Inside a small air valve, this part presses a rubber duckbill into its seat and carries a filter above it. Heights from that seat: the duckbill's rim is 7 mm across and 1.2 mm high when free and should be squeezed by about a fifth; the cup round it widens from 7.3 mm at 0.7 to 12.2 mm at 2.0, where a ledge runs out to a 15.3 mm bore; and the filter, 15 by 0.5 mm, lies with its underside at 3.8, clamped from above by a lid outside a 12.8 mm circle. The rubber's push, about 30 N, must reach the filter, air at 300 ml/min needs a way at least 2 mm wide, solvent vapour is present, and 20,000 are wanted a year.

The rubber has to act as the spring for the filter, so this part must float between them. Its hub comes down to 0.95 mm, squeezing the rim by 0.25 mm or 21%. Its edge stays 0.2 mm above the ledge, which stops it only while the lid is being pressed on.

The shape is a dish: a 2.8 mm hole in the hub, then a cone opening to 12.6 mm under the filter, so air crosses about 125 mm² of membrane. The rest of the edge is a flat land for clamping. Hub and edge are both 1.6 mm thick, which suits moulding in PP V0 in a simple two-plate tool.

At 15.1 mm across, the edge has only 0.1 mm a side to spare in the bore, and a gate mark there would jam it. A flat 7 mm from the axis takes the gate and still leaves 0.7 mm of unbroken land.

The part in build123d (millimetres):

```python
"""Retainer. A dish that squeezes the duckbill's rim with its hub and carries the filter on its edge.

Z runs up the valve's axis from 19.6 below the duckbill's seat, so the seat is at SEAT_Z.
"""

from build123d import *

LEDGE_R = 6.1
LEDGE_Z = 21.6
SPIGOT_R = (6.3, 7.68)
FILTER_D = 15
FILTER_Z = 23.4
RIM_D, RIM_T, RIM_SQUEEZE, SEAT_Z = 7, 1.2, 0.25, 19.6  # the duckbill's rim is also the spring that clamps the filter
RETAINER_BORE, RETAINER_T, RETAINER_FLOAT = 2.8, 1.6, 0.2  # it floats over the ledge, which only stops it while the lid is pressed on
RETAINER_Z = SEAT_Z + RIM_T - RIM_SQUEEZE
GATE_FLAT_X = 7  # a flat on the retainer's edge keeps the gate's vestige off the cup's bore


def outline(*points, rounds={}):
    """A closed outline in the open sketch; rounds gives corners, by their number, a radius."""
    Polygon(*points, align=None)
    for k, radius in rounds.items():
        fillet(vertices().sort_by_distance(points[k])[0], radius)


hub, edge, bore, r = RETAINER_Z, LEDGE_Z + RETAINER_FLOAT, RETAINER_BORE / 2, FILTER_D / 2
with BuildPart() as retainer:
    with BuildSketch(Plane.XZ):
        outline((bore, hub), (RIM_D / 2, hub), (LEDGE_R, edge), (r - 0.2, edge), (r, edge + 0.2), (r + 0.05, FILTER_Z),
                (SPIGOT_R[0], FILTER_Z), (RIM_D / 2, hub + RETAINER_T), (bore + 0.05, hub + RETAINER_T))
    revolve(axis=Axis.Z)
    split(bisect_by=Plane.YZ.offset(GATE_FLAT_X), keep=Keep.BOTTOM)

result = retainer.part
```
